Hold a 10 kg battery down on its tray in a mobile robot, so that it stays put under braking on a ramp (45 N fore and aft) and when the robot is tipped over for service (100 N fore and aft on its back or front, 100 N upward when upside down). The battery is 170 mm long fore and aft, 190 wide and 165 high, and stands centred on the tray; lips on the tray already hold it sideways. The tray offers four M4 threads, 10 mm to either side of the middle and 100 mm ahead of and behind it, and a 6 mm foam pad, 140 mm long fore and aft, goes on top of the battery; 20 a year.

A hoop over the pack does both jobs: its top holds the battery down and its legs hold it fore and aft. I bend it from 40 × 2 mm flat bar in S235, drill it in a jig and zinc plate it. At 20 a year it needs no tool of its own.

The legs stand 1.5 mm clear of the battery, so the strap drops on without force. The top's underside is 169 mm above the tray, which squeezes the foam from 6 to 4 mm and stops rattle.

Upside down, 100 N spread along the pad bends the top with 2.6 N m, about 98 MPa. If one leg took the whole 45 N at half height, with no help from friction or from the top, its foot would see 3.7 N m, or 180 MPa beside the screw holes. With the robot on its back or front, the pack leans its whole 100 N on one leg. Alone, that leg would yield at its foot, with 8.3 N m and 400 MPa. But the top ties it to the other leg, and in this stiff-cornered frame its foot takes 57% of that, 4.7 N m or 227 MPa. So the hoop stays below the steel's 235 MPa in all three cases, in the last one only just. The feet turn outward, so all four screws are reached from above.

CAD program (FreeCAD, mm):

```python
"""Battery strap, where it stands in the robot: z counts from the floor, the tray's top is at z = 137, and y runs fore and aft."""

import math
import FreeCAD as App
import Part
from FreeCAD import Vector

CLEAR = {2.5: 2.9, 3: 3.4, 4: 4.5, 5: 5.5, 6: 6.6, 8: 9}
BASE_Z = 40
BASE_T = 6
BASE_TOP = BASE_Z + BASE_T
CASTOR_H = 72
ROCKER_T = 12
CASTOR_SPACER = 30
ROCKER_Z = CASTOR_H + CASTOR_SPACER
BUMP_STOP_H = 10
PILLAR_H = 35
ROCKER_GAP = ROCKER_Z - BASE_TOP - PILLAR_H - BUMP_STOP_H  # travel, up and down, of the wheel rocker's nose under the tray
SHEET = 2
TRAY_Z = ROCKER_Z + ROCKER_T + BUMP_STOP_H + ROCKER_GAP + SHEET
STRAP_W = 40
STRAP_BOLTS = (20, 200)
BATTERY = (190, 170, 165)
FOAM_SQUEEZED = 4


def corners(w, h):
    return [(a * w / 2, b * h / 2) for a, b in ((-1, -1), (1, -1), (1, 1), (-1, 1))]


def outline(*points):
    """A closed face through (point, corner radius); rounded corners are right angles."""
    bends = []
    for k, (p, r) in enumerate(points):
        u = (points[k - 1][0] - p).normalize()
        v = (points[(k + 1) % len(points)][0] - p).normalize()
        bends.append((p + u * r, p + (u + v) * (r * (1 - math.sqrt(0.5))), p + v * r, r))
    edges = []
    for k, (start, middle, end, r) in enumerate(bends):
        edges.append(Part.LineSegment(bends[k - 1][2], start).toShape())
        if r:
            edges.append(Part.Arc(start, middle, end).toShape())
    return Part.Face(Part.Wire(edges))


def strip(path, t):
    """Section of a sheet of thickness t that is bent at right angles along the path of its middle; the inner radius is t."""
    ways = [(b - a).normalize() for a, b in zip(path, path[1:])]
    sides = []
    for side in (1, -1):
        row = []
        for k, p in enumerate(path):
            near = ways[max(k - 1, 0):k + 1]
            shift = Vector(0, 0, 0)
            for w in near:
                shift = shift + Vector(0, -w.z, w.y) * (side * t / 2)
            turn = near[0].cross(near[-1]).x * side
            row.append((p + shift, 0 if len(near) == 1 else t if turn > 0 else 2 * t))
        sides.append(row)
    return outline(*sides[0], *sides[1][::-1])


STRAP_FOOT, STRAP_SIDE, STRAP_LOW = STRAP_BOLTS[1] / 2 + 8, BATTERY[1] / 2 + SHEET / 2 + 1.5, TRAY_Z + SHEET / 2
STRAP_TOP = STRAP_LOW + BATTERY[2] + FOAM_SQUEEZED
STRAP_PATH = [Vector(-STRAP_W / 2, y, z) for y, z in (
    (-STRAP_FOOT, STRAP_LOW),
    (-STRAP_SIDE, STRAP_LOW),
    (-STRAP_SIDE, STRAP_TOP),
    (STRAP_SIDE, STRAP_TOP),
    (STRAP_SIDE, STRAP_LOW),
    (STRAP_FOOT, STRAP_LOW),
)]

part = strip(STRAP_PATH, SHEET).extrude(Vector(STRAP_W, 0, 0))
for x, y in corners(*STRAP_BOLTS):
    part = part.cut(Part.makeCylinder(CLEAR[4] / 2, SHEET + 2, Vector(x, y, TRAY_Z - 1)))

result = part
Part.show(result)
```
